Our coal-handling robot runs on four driven wheels, 20 a year. Each needs a rim between the hydraulic wheel motor and a bonded urethane tread.

- **Motor:** a 115 mm spigot, 10 mm long, on a flange of 176 mm, with six M12 threads on a 148 mm circle. The flange's face stands 62 mm outside the chassis side plate.
- **Tread:** 340 mm outside, 290 mm inside, 128 mm wide. It is glued on.
- **Room:** keep 10 mm clear of the side plate. The screws go in from outside.
- **Load:** up to 10 kN radially, when the robot is about to tip, and 450 Nm of drive torque.

The wheels run in wet coal dust and are hosed down.

Twenty a year does not pay for a casting pattern, and the shape is round throughout, so the rim is turned from 6061-T6 and black anodised against the wet dust. It weighs about 4 kg; steel would weigh nearly three times as much.

The barrel is 290 mm outside and 128 mm wide, to suit the tread, with a 7 mm wall. Its inner edge runs 12 mm from the side plate, which puts the motor's flange 50 mm inside the rim. The web starts there and is 14 mm thick, so its outer face lies on the tread's middle plane. The wheel load therefore passes close to the web and hardly bends it.

A 115.1 mm bore centres the rim on the spigot, with a lead-in at both ends. Six 13.5 mm holes take the M12 screws. At 450 Nm they share 450 / 0.074 = 6.1 kN, about 1 kN each, which the clamped faces hold by friction.

The model, in CadQuery:

```python
"""Wheel rim. z runs outward from the rim's inner edge, which lies 12 mm outside the chassis side plate."""

import cadquery as cq

CLEAR = {3: 3.4, 4: 4.5, 5: 5.5, 6: 6.6, 8: 9, 10: 11, 12: 13.5, 16: 17.5, 20: 22}
LEAD_IN = 0.5
RUN = 0.1
WHEEL_W = 128
RIM_D = 290
RIM_WALL = 7
WEB = (50, 64)
WHEEL_SCREW_R = 74
HUB_D = 115

inside = RIM_D - 2 * RIM_WALL
bore = HUB_D + RUN

rim = (
    cq.Workplane("XZ")
    .polyline([
        (inside / 2, 0),
        (RIM_D / 2, 0),
        (RIM_D / 2, WHEEL_W),
        (inside / 2, WHEEL_W),
        (inside / 2, WEB[1]),
        (bore / 2, WEB[1]),
        (bore / 2, WEB[0]),
        (inside / 2, WEB[0]),
    ])
    .close()
    .revolve(360, (0, 0), (0, 1))
)
rim = rim.faces("<Z or >Z").edges("%CIRCLE").chamfer(1)
rim = rim.edges("%CIRCLE").edges(cq.selectors.RadiusNthSelector(0)).chamfer(LEAD_IN)
rim = (
    rim.copyWorkplane(cq.Workplane("XY", origin=(0, 0, WEB[1])))
    .polarArray(WHEEL_SCREW_R, 0, 360, 6)
    .hole(CLEAR[12], WEB[1] - WEB[0])
)

result = rim
```
